Each side of a benchtop instrument's base needs a cover that hides the chassis wall and, on the right, the raised edge of the wet deck, 1000 a year in all. Take the wall's lower edge, midway between fascia and tower, as datum, with y rearward and z up: the fascia ends at y −231, where its ear is 22 mm wide and 58 mm high, and the tower begins at y 231. M4 screws enter the wall at z 20, y 0, ±183 and ±213, of which the front pair also holds the fascia's bracket and carries 75 N, applied at y −259, when the machine is lifted; the deck lies at z 45, and its raised edge reaches z 53.5, trays pass 27 mm inboard of the wall, and on the left side a 1.6 mm tube enters at y −79, z 47.5.

This is a long, lightly loaded cover, so it is 1.5 mm DC01 steel, laser-cut, bent twice and powder coated.

The outer face is 58 mm high and the top 22 mm wide, to continue the fascia's ear. An inner lip drops 11 mm to z 47, which hides the deck's raised edge and stays 2 mm above the deck. The lip also stiffens the top. The length is 461.6 mm, 0.2 mm short at each end.

The five screw holes are symmetrical about the middle, so one part serves both sides when turned half round. The price is a tube hole of 6 mm on the right side too, where a grommet lines it.

When the machine is lifted, 75 N acts 61 mm ahead of the front pair's middle, so the first screw takes 75 x 61 / 30 + 37.5 = 190 N. Bearing on the sheet is 190 / (4 x 1.5) = 32 MPa.

CAD program (build123d, mm):

```python
"""Cheek. Built as the right one, about the middle of its outer lower edge. The places among the constants count from the tower's front and from the bench, 10 below that edge."""

import math
from build123d import *

FLOOR = 10  # underside of the base
PANEL = 1.5  # sheet of chassis, cheeks and deck; inside bend radii equal the thickness
CLEAR = {2.5: 2.9, 3: 3.4, 4: 4.5, 5: 5.5}
CHEEK_TOP, CHEEK_W, CHEEK_LIP, CHEEK_FRONT = 68, 22, 11, -462
CHEEK_Y, SIDE_SCREW_Z = CHEEK_FRONT / 2, 30
BRACKET_SCREWS = [(y, SIDE_SCREW_Z) for y in (-444, -414)]  # through cheek and chassis
CHEEK_SCREWS = [(CHEEK_Y, SIDE_SCREW_Z)] + [(2 * CHEEK_Y - y, z) for y, z in BRACKET_SCREWS]
INLET_TUBE_Y, INLET_TUBE_Z, INLET_TUBE_HOLE = -310, 57.5, 6  # where the tube enters on the left side; the right one, as built here, has this hole as far behind its middle
CUT = Mode.SUBTRACT
WAY = {"x": Vector(1, 0, 0), "y": Vector(0, 1, 0), "z": Vector(0, 0, 1)}


def across(axis, at):
    return {"x": Plane.YZ.offset(at), "y": Plane.XZ.offset(-at), "z": Plane.XY.offset(at)}[axis]


def outline(axis, at, corners):
    """A polygon; a corner with a third number is rounded to that radius."""
    with BuildSketch() as sketch:
        with BuildLine():
            Polyline(*[c[:2] for c in corners], close=True)
        make_face()
        for u, v, radius in (c for c in corners if len(c) > 2):
            fillet(sketch.vertices().sort_by_distance((u, v, 0))[0], radius)
    return across(axis, at) * sketch.face()


def prism(axis, corners, start, end, mode=Mode.ADD):
    extrude(outline(axis, start, corners), amount=abs(end - start), dir=WAY[axis] * math.copysign(1, end - start), mode=mode)


def rounds(axis, spots, d, start, end, mode=Mode.ADD):
    with BuildSketch(across(axis, start)) as sketch:
        with Locations(*spots):
            Circle(d / 2)
    extrude(sketch.sketch, amount=abs(end - start), dir=WAY[axis] * math.copysign(1, end - start), mode=mode)


def holes(axis, spots, d, start, end):
    rounds(axis, spots, d, start, end, CUT)


def bent(axis, line, t, start, end, radius=None):
    """Sheet of thickness t, lying to the left of a line of corners, with a bend at each."""
    radius, spots = radius or t, [Vector(*p) for p in line]
    ways = [(b - a).normalized() for a, b in zip(spots, spots[1:])]
    near, far = [], []
    for spot, before, after in zip(spots, [ways[0], *ways], [*ways, ways[-1]]):
        inner = spot + Vector(-before.Y - after.Y, before.X + after.X) * (t / (1 + before.dot(after)))
        turn = before.cross(after).Z
        radii = [(), ()] if abs(turn) < 1e-9 else [(radius + t,), (radius,)] if turn > 0 else [(radius,), (radius + t,)]
        near.append((spot.X, spot.Y, *radii[0]))
        far.append((inner.X, inner.Y, *radii[1]))
    prism(axis, near + far[::-1], start, end)


CHEEK_INLET = (CHEEK_Y - INLET_TUBE_Y, INLET_TUBE_Z - FLOOR)

top, half = CHEEK_TOP - FLOOR, -CHEEK_Y - 0.2
with BuildPart() as cheek:
    bent("y", [(0, 0), (0, top), (-CHEEK_W, top), (-CHEEK_W, top - CHEEK_LIP)], PANEL, -half, half)
    holes("x", [(y - CHEEK_Y, z - FLOOR) for y, z in BRACKET_SCREWS + CHEEK_SCREWS], CLEAR[4], -PANEL, 0)
    holes("x", [CHEEK_INLET], INLET_TUBE_HOLE, -PANEL, 0)

result = cheek.part
```
